A lead screw's two 10 × 26 × 8 mm ball bearings sit flush in the outer face of an aluminium block, and this part keeps them there. All sizes are from the screw's axis.

The worst thrust, with someone leaning on the machine, is 1,260 N straight outward. The block has M4 threads 18 mm to each side. An M10 nut, 16 mm across flats, turns with the screw against the inner ring. A coupling starts turning 10 mm out from the bearing face, and a fixed switch nut, 10 mm across flats, sits 26 mm sideways and 10 mm up. It works dry inside a housing; make 1,000 a year.

The thrust pushes the bearings out of their seat, so this plate carries all of it and is no mere dust cover. It is laser-cut from 4 mm mild steel and zinc-plated.

The 21 mm bore bears only on the outer ring. It clears the nut's 18.5 mm corners by more than 1 mm all round. The outside is a 30 mm disc with two ears 10 mm wide for the screws; the slim ears pass the switch nut with about 2 mm to spare.

The bearing ring is far stiffer than the plate, so it presses nearest the screws. Each side then carries 630 N over about 6 mm, or 3.8 N m. Beside the bore, two strips of 4.5 mm are left, with a section modulus of 24 mm³: about 158 MPa, below the steel's 235. With screw heads on top, the plate still leaves almost 4 mm to the coupling.

The part in CadQuery (millimetres):

```python
"""Bearing retainer."""

import cadquery as cq

BEARING_D = 26
BEARING_RELIEF = 21
RETAINER_T, RETAINER_SCREW_Y = 4, 18

result = (
    cq.Workplane("XY")
    .circle(BEARING_D / 2 + 2)
    .extrude(RETAINER_T)
    .union(
        cq.Workplane("XY")
        .slot2D(2 * RETAINER_SCREW_Y + 10, 10, 90)
        .extrude(RETAINER_T)
    )
    .cut(cq.Workplane("XY").circle(BEARING_RELIEF / 2).extrude(RETAINER_T))
    .cut(
        cq.Workplane("XY")
        .rarray(1, 2 * RETAINER_SCREW_Y, 1, 2)
        .circle(2.25)
        .extrude(RETAINER_T)
    )
)
```
